Please design the cover over the rear of a rover's body, 40 a year. The datum is the centre of a bearing plate on the frame's top, with x to the left and y aft. That plate is 130 wide and 120 long with corners rounded to 3 mm, stands 5 mm high and must stay uncovered.

The frame's top is flat: slotted 20 mm rails centred at x = ±220, and cross beams centred at y = −81, ±50 and 172. The side walls' outer faces are at x = ±231.5, the rear wall's at y = 183.5. A removable lid ends at y = −81, at the same level.

The cover carries two M10 marker lamps at (±166, 83), a radio with an M20 stem at (0, 126), a 22 mm push button at (−110, 132) and a 6.35 mm aerial socket at (162, 151). A backing plate of 160 × 94 × 3 mm, centred at (0, 111), lies under the cover and is clamped by the radio's nut. Payload screws, M5, pass into the rails at (±220, −58). Expect rain and hands pressing on it.

Everything the cover meets lies in one plane, so it can be a flat sheet: 5052-H32 aluminium, laser-cut and powder-coated white against the weather. No bend or tool is needed.

It measures 463 × 264 mm. That takes it out to the outer faces of the side and rear walls, so it covers their top edges. At the front it stops 0.5 mm short of the lid and shares the beam at y = −81 with it.

The opening for the bearing plate is 131 × 121 mm, half a millimetre clear all round. That gap opens straight into the body, and left open it would let rain drip in. So once sheet and plate are screwed down, a bead of silicone closes it all round, laid in the 3 mm step between them. I choose a neutral-cure one, as the acetic kind attacks bare aluminium. The bead has to be cut before the sheet can come off. I make the sheet 2 mm thick, as hands press on it and it carries the button and radio.

Ten 4.5 mm holes lie over the rails and beams, so the screws go straight into their slots. The payload holes are 5.5 mm and also lie over the rails, so that load doesn't bend the sheet. The lamp, radio and button holes are each 0.5 mm over their threads.

The part in OpenSCAD (millimetres):

```openscad
// Rear deck. The bearing plate's centre, the brief's datum, lies at y = BAR_Y here; z = 0 is the frame's top.

$fn = 96;

CLEAR = [[2.5, 2.7], [3, 3.4], [4, 4.5], [5, 5.5], [6, 6.6], [8, 9]];  // clearance holes, ISO 273
LASER_PLAY = 0.5;  // of a laser-cut hole on what passes through it
PROFILE = 20;
HALF_PROFILE = PROFILE / 2;
BAR_Y = 233;
FRAME_W = 460;
FRAME_L = 690;
FRONT = -275;
HALF = FRAME_W / 2;
REAR = FRONT + FRAME_L;
RAIL_X = HALF - HALF_PROFILE;
DIFF_BEAM = 50;  // two cross beams lie this far fore and aft of the bearing plate's centre
REAR_BEAM_Y = REAR - HALF_PROFILE;
PANEL = 1.5;
DECK_T = 2;
PANEL_GAP = 0.5;
LID_TO = 152;
PAYLOAD_REAR = [for (s = [1, -1]) [s * RAIL_X, 175]];  // M5 nuts in the top rails, aft of the lid
REAR_DECK_SCREWS = [
    for (s = [1, -1], p = [
        [RAIL_X, 215],
        [RAIL_X, 390],
        [70, REAR_BEAM_Y],
        [130, BAR_Y - DIFF_BEAM],
        [80, BAR_Y + DIFF_BEAM]
    ]) [s * p[0], p[1]]
];
DIFF_PLATE_W = 130;
RADIO_AT = [0, 359];
RADIO_THREAD = 20;
WHIP_AT = [162, 384];
MARKER_X = 166;
RED_Y = 316;
MARKER_THREAD = 10;
SWITCH_AT = [-110, 365];
SWITCH_THREAD = 22;
SWITCH_HOLE = SWITCH_THREAD + LASER_PLAY;


module rounded_rectangle(w, l, r) {
    offset(r = r)
        square([w - 2 * r, l - 2 * r], center = true);
}

// Round holes, to be subtracted from a profile.
module holes(points, d) {
    for (p = points)
        translate(p)
            circle(d = d);
}

module deck_strip(front, rear) {
    translate([0, (front + rear) / 2])
        rounded_rectangle(FRAME_W + 2 * PANEL, rear - front, 1);
}

module deck() {
    linear_extrude(height = DECK_T)
        difference() {
            deck_strip(LID_TO + PANEL_GAP, REAR + PANEL);
            translate([0, BAR_Y])
                rounded_rectangle(DIFF_PLATE_W + 2 * PANEL_GAP, 2 * DIFF_BEAM + PROFILE + 2 * PANEL_GAP, 3);  // sealed to the plate with neutral-cure silicone
            holes(REAR_DECK_SCREWS, lookup(4, CLEAR));
            holes(PAYLOAD_REAR, lookup(5, CLEAR));
            holes([for (s = [1, -1]) [s * MARKER_X, RED_Y]], MARKER_THREAD + 0.5);
            holes([RADIO_AT], RADIO_THREAD + 0.5);
            holes([SWITCH_AT], SWITCH_HOLE);
            holes([WHIP_AT], lookup(6, CLEAR));
        }
}

deck();
```
